The stainless floor of a heated cabinet needs a support along each side wall, two per cabinet and 1600 a year. The floor's underside is 121 mm above the bench, and its two M4 screws on each side stand 15.3 mm in from the wall, 53 and 433 mm behind the chamber's mouth; along the wall there is room from 15 to 467 mm behind the mouth. At worst the two supports share a 5 kg liner and 2.9 kg of spilt liquid, about 39 N each, in a cabinet held at up to 50 °C.

An angle is enough here: one leg against the wall, one under the floor. I cut it by laser from 1.2 mm DC01 steel, fold it once, spot-weld it to the wall and powder-coat it with the case.

It is 440 mm long, which fits the 452 mm of room and supports the floor beyond both screws. The level leg reaches 24 mm, so the screws have 8.7 mm of sheet outside their centres. Their 5.4 mm holes take self-clinching M4 nuts, so the floor is screwed down from above with no loose nut to hold beneath it. The upright leg is 20 mm high and gives the welding electrodes a flat lap.

Even with all 39 N at the tip, the bend sees 39 × 24 = 936 N mm on 440 × 1.2²/6 = 106 mm³, or 9 MPa.

The holes lie 190 mm either side of the middle, so the same piece, turned round, serves the other wall.

CAD program (CadQuery, mm):

```python
"""Ledge, as it lies on the right-hand wall seen from the mouth.

x = 0 is the wall's face, y = 0 the ledge's middle, 243 behind the chamber's mouth, with y pointing back,
and z = 0 the floor's underside, 121 above the bench.
"""

import cadquery as cq

HALF = 337.5
T = 1.2
IN = HALF - T
LEDGE_W, LEDGE_H, LEDGE_L = 24, 20, 440
CLINCH_M4 = 5.4
FLOOR_SCREWS = [(321 - IN, y) for y in (-190, 190)]

# Sheet T thick, bent once along its length
ledge = (
    cq.Workplane("XZ")
    .polyline([(0, -LEDGE_H), (0, 0), (-LEDGE_W, 0), (-LEDGE_W, -T), (-T, -T), (-T, -LEDGE_H)])
    .close()
    .extrude(LEDGE_L / 2, both=True)
    .edges(cq.selectors.NearestToPointSelector((0, 0, 0)))
    .fillet(2 * T)
    .edges(cq.selectors.NearestToPointSelector((-T, 0, -T)))
    .fillet(T)
)

ledge = (
    ledge.copyWorkplane(cq.Workplane("XY"))
    .pushPoints(FLOOR_SCREWS)
    .hole(CLINCH_M4, 5)
)

result = ledge
```
